A rubber band covers the screws where two parts of a robot arm meet. In two of three places, one end of the band rubs on a housing that turns at up to 180°/s. We need a layer under the band that lets it creep round when it is dragged, instead of twisting and wearing.

The seat is a Ø87 cylinder, 9.3 mm long from a shoulder to its free end. The turning face stands 0.35 mm beyond that end, 9.65 mm from the shoulder. Twelve M4 countersunk heads lie just under its surface. The band is 2 mm thick, has a free bore of 86 mm, and is stretched on afterwards. Keep the layer under 1 mm thick, or the band stands too proud.

Both ends of the seat are closed by larger parts when this piece goes on. It must come off again for service. Dry, 5 to 40 °C, 6,000 a year.

The layer needs low friction without grease, so I use PTFE. A closed ring cannot pass the larger parts beside the seat. This one is a strip, cut from skived tape and curled warm over a form, so that it wraps round the Ø87 cylinder and stays there while the band is fitted.

Tape 0.5 mm thick bridges the sunk screw heads and brings the band's seat to Ø88. The band, with its 86 mm bore, is then stretched by 2 mm and holds the strip down without any fastening.

The strip is 9.25 mm wide, 0.4 mm less than the room between shoulder and turning face, so it does not rub on that face. Its ends stand 3 mm apart, to let the tape's length vary and grow when warm. PTFE swells by 1 to 1.8% in volume near 19 °C, and with its ordinary expansion the 272 mm strip grows 1.5 to 2.2 mm more than the aluminium under it from 18 to 40 °C. With ±0.5 mm for cutting, up to 2.7 mm is needed. With a gap of only 1 mm, the ends would meet and lift the band.

The part in build123d (millimetres):

```python
"""Large slide ring."""

import math
from dataclasses import dataclass
from build123d import *

PITCH = {1.6: 0.35, 2: 0.4, 2.5: 0.45, 3: 0.5, 4: 0.7, 6: 1}
SUNK_HEAD = {3: 5.6, 4: 7.5}  # DIN 965
SINK = 0.1  # a sunk head lies this far down, and has a land as high
GAP = 0.35  # collar to the next housing
SLIDE_T = 0.5
SLIDE_SPLIT = 3  # between the strip's ends: room for PTFE's growth when warm, and for cutting
SLIDE_PLAY = 0.4
RUN_OUT = 0.8  # the seats of band and spigot go on behind the shoulder
WEB = 5
RELIEF = 0.7  # in the web, over the wave generator
GEAR_YIELD, MOTOR_YIELD = 0.7, 0.85
SHIM_T = 0.2  # friction shim between flexspline and output flange
STAR_T = 1.2
STAR_GAP = 0.3
FRICTION_T = 0.6
CLUTCH_NUT_T = 1.6
CLUTCH_SET = 0.3
PAD_H = 8.9
RING_T, OUTPUT_RING_T, RING_LIP, READER_H = 2.2, 3, 0.6, 1.3  # the motor's and the output's code rings; reader chip with its air gap
POLE_PAIRS, TRACK_STEP = 32, 3.6  # of the master track; the nonius track has one pair less, and lies this much further in
BOARD_T = 1.6
STANDOFF = 6
GUIDE_T = 1
TUBE_LEDGE = 1.5


def tan(angle):
    return math.tan(math.radians(angle))


def tap_depth(screw, reach):
    return reach + 2 * PITCH[screw]


@dataclass(eq=False)
class Module:
    """One size of joint. Its origin lies where the axes of barrel and side port cross; the output is at -z, the cap at +z, the port at +x."""

    name: str
    barrel: tuple  # diameter, front face, port's shoulder, collar's length
    cap: tuple  # rim's height on the axis, its slant, top, edge radius, taper, length of the cap's standoffs
    joint: tuple  # spigot diameter, screw, screw length, screws
    gear: tuple  # size, ratio, outside, width, bolt circle, screws, screw, screw length, length, pitch diameter
    cup: tuple  # boss, its thickness, bore, bolt circle, screws, screw, screw length, clamp ring's thickness, inner seal's outside and width
    roller: tuple  # bore, outside, width, roller circle, ring thickness, neck, the housing's shoulder, its flutes
    motor: tuple  # outside, stack, end winding, stator bore, air gap, rotor bore, bare rim, slots, wall of its sleeve, room under its winding
    ball: tuple  # bore, outside, width, seal outside, seal width, shaft ends
    rear: tuple  # plate diameter, floor, screw radius, post radius, friction washer, clutch nut across flats
    hollow: tuple  # cable tube's wall, the wires' way, guide plate's hole, grommet's bore
    code: tuple  # reader chip, the pole length that it is made for, code ring's diameter
    springs: tuple  # the brake's nested wave springs: number, bore, outside, sheet, fitted height, N; the motor bearings' wave spring: waves, N
    ratings: tuple  # lasting and peak N m, degrees a second, motor N m, its winding's volts, phase amps, main bearing kN
    grams: tuple  # circular spline, flexspline, wave generator, outer ring, inner ring, stator, rotor

    def __post_init__(m):
        m.d, m.front, m.port, m.band = m.barrel
        m.rim, m.slant, m.top, m.edge, m.taper, m.cap_post = m.cap
        m.spigot, m.screw, m.screw_l, m.screws = m.joint
        m.size, m.ratio, m.gear_d, m.gear_w, m.gear_pcd, m.gear_screws, m.gear_screw, m.gear_screw_l, m.gear_l, m.teeth_d = m.gear
        m.boss, m.boss_t, m.tube, m.cup_pcd, m.cup_screws, m.cup_screw, m.cup_screw_l, m.clamp_t, m.inner_seal_d, m.inner_seal_w = m.cup
        m.hub, m.roller_d, m.roller_w, m.roller_pcd, m.ring_t, m.neck, m.shoulder, m.flutes = m.roller
        m.motor_d, m.stack, m.winding, m.stator_bore, m.air, m.rotor_bore, m.bare, m.slots, m.sleeve, m.under = m.motor
        m.journal, m.ball_d, m.ball_w, m.seal_d, m.seal_w, m.nose = m.ball
        m.plate_d, m.floor, m.screw_r, m.post_r, m.washer_d, m.clutch_af = m.rear
        m.tube_wall, m.way, m.guide_hole, m.grommet = m.hollow
        m.reader, m.pole, m.encoder_d = m.code
        m.nested, m.spring_bore, m.spring_d, m.spring_t, m.spring_h, m.spring_n, m.waves, m.preload_n = m.springs
        m.rated, m.peak, m.speed, m.motor_nm, m.volts, m.amps, m.kn = m.ratings
        m.draw = m.rated * math.radians(m.speed) / (GEAR_YIELD * MOTOR_YIELD * 48) + 0.06  # amps from the bus at lasting torque and full speed, with brake and logic
        m.r = m.d / 2
        m.collar = m.d - 3
        m.sunk = SUNK_HEAD[m.screw] + 5 * SINK
        m.screw_at = m.sunk / 2 + SINK - RUN_OUT  # from the collar's shoulder: as far from its free edge as the band hides
        m.thread, m.ring_bore, m.nut_t = m.roller_d + 2, m.neck + 8, m.ring_t - 0.5
        m.press = 0.005 + 0.001 * m.nose  # interference of the wave generator
        m.tube_press = 0.025 + 0.001 * m.tube  # and of the cable tube in the output flange
        m.spanner_r = m.spigot / 2 - 2.1
        m.star_r = m.post_r - 4.5
        m.room_r = m.star_r + STAR_GAP
        m.pin_r = m.room_r + 1
        m.reader_r = POLE_PAIRS * m.pole / math.pi - TRACK_STEP / 2
        m.way_x, m.plug_r = m.motor_d / 2 + 2, (m.encoder_d + m.plate_d) / 4 - 0.5
        m.lug_x = min(m.way_x, m.r - 9.5)  # a bus plug passes between lug and shell
        m.pair_r = m.plug_r + 3.8
        m.tube_bore = m.tube - 2 * m.tube_wall
        m.plug = "VH" if m.amps > 3 else "XH"
        m.gear_tap = tap_depth(m.gear_screw, m.gear_screw_l - m.gear_w) if m.gear_pcd > m.motor_d else WEB  # blind where they lie under the stator's sleeve
        m.z_face = -m.front - GAP - m.band
        m.z_end = m.z_face - RUN_OUT
        m.z_roller = -m.front + m.ring_t
        m.z_nut = m.z_roller + m.roller_w
        m.z_hub = m.z_nut + m.nut_t
        m.z_cup = m.z_hub + SHIM_T
        m.z_web = m.z_cup + m.gear_l
        m.z_gear = m.z_web - m.gear_w
        m.z_front_ball = m.z_web + RELIEF + m.seal_w + 0.3
        m.z_stack = m.z_web + WEB + m.under + m.winding
        m.z_rear_ball = m.z_stack + m.stack + 1.5
        m.z_seat = m.z_stack + m.stack + m.winding + 2
        m.z_floor = m.z_seat + m.floor
        m.z_brake = m.z_floor + 0.3
        m.z_spring = m.z_brake + 2 * FRICTION_T + STAR_T
        m.z_clutch = m.z_spring + m.spring_h + (m.nested - 1) * m.spring_t
        m.z_code = m.z_clutch + CLUTCH_NUT_T + CLUTCH_SET
        m.z_pilot, m.z_tail = m.z_code - 0.1, m.z_code + RING_T - RING_LIP
        m.z_pad = m.z_floor + PAD_H
        m.z_board = m.z_code + RING_T + READER_H
        m.z_parts = m.z_board + BOARD_T
        m.z_guide = m.z_parts + STANDOFF
        m.z_well = m.z_guide + GUIDE_T + m.cap_post
        m.z_heads = m.z_cup + m.boss_t + m.clamp_t - m.cup_screw_l
        m.z_tube, m.z_tube_end = m.z_heads + TUBE_LEDGE, m.z_parts + READER_H + OUTPUT_RING_T


LARGE = Module("Large", barrel=(90, 60.5, 50.5, 8.5), cap=(34, 17, 61, 8, 3, 12), joint=(80, 4, 10, 12),
               gear=(20, 100, 70, 7.5, 62, 12, 3, 12, 28.8, 50.8), cup=(32, 3, 16, 24, 8, 3, 20, 4, 22, 3), roller=(50, 80, 13, 64.3, 4.5, 60, 72, 24),
               motor=(70, 10, 5, 51, 0.6, 40, 2, 18, 1.7, 2.6), ball=(25, 37, 7, 32, 4, 20), rear=(82, 3.5, 38, 35, 30, 27), hollow=(1, 14, 12, 3.2), code=("iC-MU150", 1.5, 34.5),
               springs=(3, 20.3, 28, 0.3, 0.9, 40, 6, 115), ratings=(40, 56, 180, 0.75, 48, 5.5, 20.9), grams=(130, 44, 84, 157, 113, 192, 72))


def contour(corners):
    """Points (r, z, arc radius) of a turned outline. A corner (r, z, c) is chamfered by c, or rounded if c is negative; an arc to the left is positive."""
    points = []
    for before, corner, after in zip(corners[-1:] + corners[:-1], corners, corners[1:] + corners[:1]):
        if len(corner) == 2:
            points.append((*corner, 0))
            continue
        at, size = Vector(corner[:2]), corner[2]
        back, on = (Vector(before[:2]) - at).normalized(), (Vector(after[:2]) - at).normalized()
        leg = size if size > 0 else -size / tan(back.get_angle(on) / 2)
        start, end = at + back * leg, at + on * leg
        points += [(start.X, start.Y, 0), (end.X, end.Y, 0 if size > 0 else math.copysign(size, on.cross(back).Z))]
    return points


def half_section(corners):
    """The sketch of a turned outline, to be revolved about z."""
    points = contour(corners)
    with BuildSketch(Plane.XZ) as sketch:
        with BuildLine():
            for start, end in zip(points, points[1:] + points[:1]):
                RadiusArc(start[:2], end[:2], -end[2]) if end[2] else Line(start[:2], end[:2])
        make_face()
    return sketch.sketch


def ring_section(bore, outside, width, edge=0, z=0):
    broken = (edge,) if edge else ()
    return half_section([(bore / 2, z, *broken), (outside / 2, z, *broken), (outside / 2, z + width, *broken), (bore / 2, z + width, *broken)])


def slide_strip(m):
    """The slide ring's width, and the degrees that it wraps."""
    return RUN_OUT + m.band + GAP - SLIDE_PLAY, 360 - math.degrees(2 * SLIDE_SPLIT / m.collar)


m = LARGE

width, wrap = slide_strip(m)
with BuildPart() as part:
    revolve(ring_section(m.collar, m.collar + 2 * SLIDE_T, width), Axis.Z, wrap)

result = part.part
```
